An air receiver for 11 bar is closed at top and bottom by the same part, so 6,000 are needed a year. Measure from the shell's end face.

- **Shell:** 440 mm outside, 434 mm bore, square edge, up to 1% out of round. The joint can be welded from outside only, and no loose backing ring is wanted.
- **Pole:** a socket with a 21.4 mm spigot is welded in on the axis.
- **Legs:** three are welded to the lower one, their outer faces 148 mm from the axis. They share 1,920 N in the water test.
- **Room:** 140 mm beyond the shell's end; at least 12 L of it must be air space.
- **Pressure:** 16.5 bar in the water test; 0.5 mm may rust away. Stress at 11 bar stays under two thirds of yield.

A dished shape in 3 mm P265GH carries the pressure mostly as tension. The crown radius is 380 mm and the knuckle 68 mm inside, which brings the pole 123 mm beyond the shell's end. With 10% thinning assumed and 0.5 mm rusted away, the knuckle sees 1.1 x 380 x 1.34 / (2 x 2.2) = 127 MPa, under the 177 MPa allowed. The crown is one sphere out to 183 mm from the axis, so all three legs meet the same curve.

The rim has to back its own weld. It steps in by 3.2 mm, fits the bore with 0.4 mm of play, and leaves a groove outside for the bead. A 7 mm cone at 15° narrows the tip to 429.4 mm, so it enters an out-of-round shell.

A press draws the blank in one stroke. The 22 mm hole is pierced afterwards, so the draw cannot stretch it. A roller then forms the step and cone.

The part in CadQuery (millimetres):

```python
"""Head."""

import cadquery as cq
from math import acos, cos, degrees, radians, sin, sqrt

DIAMETER = 440
WALL = 3
CROWN_R = 380
KNUCKLE_R = 68
SKIRT = 14  # from the shell's edge to the knuckle
STEP_R = 5  # the step is the groove of the girth weld
LAP = 4  # the stepped-in rim enters the shell and backs the weld
LAP_PLAY = 0.4  # on the diameter; the rim pushes the shell round
LEAD_LENGTH, LEAD_ANGLE = 7, 15  # the rim's entry cone finds a shell that is 1% out of round
CROWN_HOLE = 22
R_OUT = DIAMETER / 2
R_IN = R_OUT - WALL
KNUCKLE_ANGLE = degrees(acos((R_IN - KNUCKLE_R) / (CROWN_R - KNUCKLE_R)))
CROWN_CENTRE = SKIRT - (CROWN_R - KNUCKLE_R) * sin(radians(KNUCKLE_ANGLE))
STEP = WALL + LAP_PLAY / 2
STEP_ANGLE = degrees(acos(1 - STEP / (2 * STEP_R + WALL)))
STEP_FROM = -sqrt(STEP_R**2 - (STEP_R - LAP_PLAY / 2) ** 2)  # the shell's inner edge stops on the step
STEP_TO = STEP_FROM + (2 * STEP_R + WALL) * sin(radians(STEP_ANGLE))


def polar(centre, radius, angle):
    """The point at radius and angle from centre."""
    return centre[0] + radius * cos(radians(angle)), centre[1] + radius * sin(radians(angle))


def arc(centre, radius, start, sweep):
    """Start, middle and end of an arc."""
    return [polar(centre, radius, start + sweep * t) for t in (0, 0.5, 1)]


def head_curves(skin):
    """Crown, knuckle, skirt, step, rim and entry cone, from the crown hole down, at skin outside the head's inner face."""
    hole_angle = degrees(acos(CROWN_HOLE / 2 / (CROWN_R + skin)))
    crown = arc((0, CROWN_CENTRE), CROWN_R + skin, hole_angle, KNUCKLE_ANGLE - hole_angle)
    knuckle = arc((R_IN - KNUCKLE_R, SKIRT), KNUCKLE_R + skin, KNUCKLE_ANGLE, -KNUCKLE_ANGLE)
    skirt = [knuckle[-1], (R_IN + skin, STEP_TO)]
    shoulder = arc((R_IN - STEP_R, STEP_TO), STEP_R + skin, 0, -STEP_ANGLE)
    root = arc((R_OUT - STEP + STEP_R, STEP_FROM), STEP_R + WALL - skin, 180 - STEP_ANGLE, STEP_ANGLE)
    rim = [root[-1], (R_IN - STEP + skin, -LAP)]
    turn_in = arc((R_IN - STEP - STEP_R, -LAP), STEP_R + skin, 0, -LEAD_ANGLE)
    cone = [turn_in[-1], polar(turn_in[-1], LEAD_LENGTH, -90 - LEAD_ANGLE)]
    return [crown, knuckle, skirt, shoulder, root, rim, turn_in, cone]


def draw(profile, curves):
    """Continue the profile along lines (two points) and arcs (three points)."""
    for curve in curves:
        if len(curve) == 2:
            profile = profile.lineTo(*curve[1])
        else:
            profile = profile.threePointArc(curve[1], curve[2])
    return profile


inside, outside = head_curves(0), head_curves(WALL)

profile = draw(cq.Workplane("XZ").moveTo(*outside[0][0]), outside)
profile = profile.lineTo(*inside[-1][-1])
profile = draw(profile, [curve[::-1] for curve in inside[::-1]])

result = profile.close().revolve(360, (0, 0, 0), (0, 1, 0))
```
